All lengths are in mm, forward from this part's rear end.
- Job: turns a drill chuck at up to 1,350 rpm inside a surgical attachment, and lets 4 mm pins pass through.
- Drive: hexagon socket 6.35 across flats, at 0–7.
- Seals: for a 7 shaft at 8–10; for a 10 shaft at 35.4–38.4.
- Bearings, 8 bore, pressed on: at 11.8–18.8 and 30.2–35.2. The front one takes thrust on its front face.
- DIN 471 circlip for 8 mm, rear face at 28.9. A 0.5 shim sits between it and the front bearing.
- Chuck: rear face at 41; tapped 5/16-24 UNF for 11.6, with the 6.9 tap drill running on to 13.2, then a 6 bore to 15.3 deep, then a 5 passage. Seated with 10 Nm, clamping with 6,800 N.
- Loads: 3 Nm either way; 150 N thrust; 50 N sideways at 131.5.
- Washed, then steamed at 134 °C.
- 1,000 a year.

A 4 mm pin needs a 4.2 mm bore, so every section is a tube and strength comes first. I use 17-4PH stainless steel aged to 44 HRC.

- **Hexagon:** 10,000 / 40.7 mm³ = 246 N/mm² when it is held to seat the chuck, and 74 N/mm² at a stall.
- **Thread relief, 6.6 mm:** 6,800 N / 20.4 mm² = 334 N/mm² of pull from seating the chuck. About 5,400 Nmm of the seating torque passes through the thread and twists the relief as well: 5,400 / 47.2 mm³ = 114 N/mm². Together that is equal to some 390 N/mm² of pull, a third of the steel's yield of about 1,170 N/mm².
- **Journal in the front bearing:** 50 N x 98.8 mm / 46.4 mm³ = 106 N/mm².

One 10 mm collar does three jobs: it stops the front bearing, runs in the seal and seats the chuck. Behind the journal the shaft drops to 7 mm, so the bearings pass freely until they reach the journal.

Ahead of the thread, a 5.98 mm pilot centres the chuck and shuts its thread off from the pin passage. It ends 0.2 mm short of the bottom.

The part is turned and drilled from both ends, and the hexagon is milled. After ageing, the 60° funnels at the ends take the grinder's centres, and later they guide the wires.

CAD program (FreeCAD, mm):

```python
"""Spindle."""

import FreeCAD as App
import Part
from FreeCAD import Vector
import math

EDGE = 0.2  # broken edges
LEAD_IN = 0.5  # chamfers that start a thread or a seat
CARBIDE_POINT = 140
BEARING_BORE = 8
BEARING_W = 5
WAVE_H = 0.8
SEAL_BORE = 10
TAIL_SEAL_BORE = 7
CLIP_T, CLIP_GROOVE_D, CLIP_GROOVE_W = 0.8, 7.6, 0.9  # DIN 471 for an 8 mm shaft
SHIM_T = 0.5
SHANK_L = 22.5
HEAD_L = 19.6
HOUSING_L = SHANK_L + HEAD_L
MOUTH_DEPTH = 0.4
SOCKET_L = 11
RIB_L = 1
RETAINER_L = 5.5
RETAINER_TOP = HOUSING_L - MOUTH_DEPTH
RETAINER_Z = RETAINER_TOP - RETAINER_L
FRONT_BEARING_Z = RETAINER_Z - BEARING_W
SHIM_Z = FRONT_BEARING_Z - SHIM_T
CLIP_Z, WAVE_Z = SHIM_Z - CLIP_T, SOCKET_L + RIB_L
TAIL_BEARING_Z = WAVE_Z + WAVE_H
CHUCK_GAP = 0.3  # between the turning chuck and the retainer
CHUCK_Z = RETAINER_TOP + CHUCK_GAP
SPINDLE_Z, CANNULA_D, TAIL_D = 1, 4.2, TAIL_SEAL_BORE
FUNNEL_D, FUNNEL_ANGLE = 5.1, 60  # leads wires in at both ends, and takes the grinder's centres
JOURNAL_D, JOURNAL_LEAD = BEARING_BORE + 0.002, 1  # the light end of k5, for thin rings
HEX_AF, HEX_L = 6.35, 7  # 1/4 inch hexagon for the handpiece's socket
MOUNT_D = 7.94
MOUNT_L = 9.5
MOUNT_RELIEF_D, MOUNT_RELIEF_W = 6.6, 1.6
PILOT_D = 5.98
PILOT_END = 15.1
CLIP_GROOVE_Z, JOURNAL_Z = CLIP_Z - SPINDLE_Z, TAIL_BEARING_Z - EDGE - SPINDLE_Z
COLLAR_Z, MOUNT_Z = RETAINER_Z - SPINDLE_Z, CHUCK_Z - SPINDLE_Z
PILOT_Z, SPINDLE_L = MOUNT_Z + MOUNT_L, MOUNT_Z + PILOT_END


def half_section(*points):
    """A closed half section from (diameter, z) corners."""
    corners = [Vector(d / 2, 0, z) for d, z in points]
    return Part.Face(Part.makePolygon(corners + corners[:1]))


def point_length(d, angle=CARBIDE_POINT):
    return d / 2 / math.tan(math.radians(angle / 2))


funnel = point_length(FUNNEL_D - CANNULA_D, FUNNEL_ANGLE)
profile = half_section((CANNULA_D, funnel), (FUNNEL_D, 0), (HEX_AF - EDGE, 0), (TAIL_D, JOURNAL_LEAD),
                       (TAIL_D, JOURNAL_Z - JOURNAL_LEAD), (JOURNAL_D, JOURNAL_Z),
                       (JOURNAL_D, CLIP_GROOVE_Z), (CLIP_GROOVE_D, CLIP_GROOVE_Z),
                       (CLIP_GROOVE_D, CLIP_GROOVE_Z + CLIP_GROOVE_W), (JOURNAL_D, CLIP_GROOVE_Z + CLIP_GROOVE_W),
                       (JOURNAL_D, COLLAR_Z), (SEAL_BORE, COLLAR_Z),
                       (SEAL_BORE, MOUNT_Z - LEAD_IN), (SEAL_BORE - 2 * EDGE, MOUNT_Z), (MOUNT_RELIEF_D, MOUNT_Z),
                       (MOUNT_RELIEF_D, MOUNT_Z + MOUNT_RELIEF_W), (MOUNT_D, MOUNT_Z + MOUNT_RELIEF_W),
                       (MOUNT_D, PILOT_Z - (MOUNT_D - MOUNT_RELIEF_D) / 2), (MOUNT_RELIEF_D, PILOT_Z), (PILOT_D, PILOT_Z),
                       (PILOT_D, SPINDLE_L - EDGE), (PILOT_D - EDGE, SPINDLE_L), (FUNNEL_D, SPINDLE_L),
                       (CANNULA_D, SPINDLE_L - funnel))
spindle = profile.revolve(Vector(0, 0, 0), Vector(0, 0, 1), 360)

hex_r = HEX_AF / 2 / math.cos(math.radians(30))
hex_points = [Vector(hex_r * math.cos(math.radians(60 * i)), hex_r * math.sin(math.radians(60 * i)), 0)
              for i in range(6)]
hexagon = Part.Face(Part.makePolygon(hex_points + hex_points[:1])).extrude(Vector(0, 0, HEX_L))
spindle = spindle.cut(Part.makeCylinder(TAIL_D, HEX_L).cut(hexagon)).removeSplitter()

result = spindle
Part.show(result)
```
